A chain sprocket on a rover's gearmotor needs its outer end held from the hull's side wall, by a sealed ball bearing of 47 mm outside diameter and 9 mm width that must be free to slide endways. From the wall's inner face, along the sprocket's axis, the bearing fills 14 to 23 mm; a turning washer 34 mm across reaches in to 10 mm and a screw head 10 mm across to 4 mm, while a passing chain link comes as near as 24.6 mm. The 5 mm wall has a 10 mm hole on the axis and three 5.5 mm holes on a 38 mm circle, rain reaches its outer side, the bearing brings up to 1.4 kN across the axis, and four housings are made a year.

A closed cup suits a bearing that stands off a wall with turning parts behind it. It is turned from 6061-T6, 56 mm across and 23 mm high, so its mouth is flush with the bearing and 1.6 mm clear of the chain link.

The seat is 47.03 mm, which lets the outer ring slide. It runs on to 8 mm from the wall, which gives the washer 2 mm of end room. A 14 mm pocket goes down to 3 mm from the wall and clears the screw head by 1 mm.

A 9.94 mm spigot, 4 mm long, centres the cup in the wall. Even if it took all of the 1.4 kN, the shear would be 18 MPa. It is cut true to the seat, since it decides where the sprocket runs.

Three M5 threads pass through the 8 mm floor, so the screws go in from outside. They are set with thread lock, which seals them against rain. The cup's foot is bedded on the wall in flange sealant, since rain would otherwise creep in between the two, past the spigot and through the screws' 5.5 mm holes.

The part in CadQuery (millimetres):

```python
"""Pinion housing. A cup on the side wall, which is z = 0. The pinion's outboard bearing slides in it."""

import cadquery as cq

HULL_W = 500
WALL_T = 5
ANGLE_T = 3
WALL_OUT = HULL_W / 2 - ANGLE_T
WALL_IN = WALL_OUT - WALL_T
PILOT_PLAY = 0.06
SEAT_PLAY = 0.03
END_FLOAT = 1
WASHER_T = 4
DOWEL_D = 10
DOWEL_L = 4
PINION_BEARING_D = 47
PINION_BEARING_W = 9
PINION_BEARING_X = 219
PINION_HOUSING_D, PINION_HOUSING_CIRCLE, PINION_SCREW_ROOM = 56, 38, 14

PINION_HOUSING_H = WALL_IN - PINION_BEARING_X
PINION_WASHER_FLOOR = PINION_HOUSING_H - PINION_BEARING_W - WASHER_T - 2 * END_FLOAT
PINION_SCREW_FLOOR = PINION_WASHER_FLOOR - 5

seat, spigot = PINION_BEARING_D + SEAT_PLAY, DOWEL_D - PILOT_PLAY

dowel = cq.Workplane("XY").circle(spigot / 2).extrude(-DOWEL_L).faces("<Z").edges().chamfer(0.5)

cup = (
    cq.Workplane("XY")
    .circle(PINION_HOUSING_D / 2)
    .extrude(PINION_HOUSING_H)
    .faces("<Z").edges().chamfer(0.5)
    .faces(">Z").edges().chamfer(1)
    .faces(">Z").workplane().hole(seat, PINION_HOUSING_H - PINION_WASHER_FLOOR)
    .faces(">Z").edges(cq.selectors.RadiusNthSelector(0)).chamfer(0.8)
    .faces(">Z").workplane().hole(PINION_SCREW_ROOM, PINION_HOUSING_H - PINION_SCREW_FLOOR)
    .faces(">Z").workplane().polarArray(PINION_HOUSING_CIRCLE / 2, 90, 360, 3).hole(5)
    .union(dowel)
)

result = cup
```
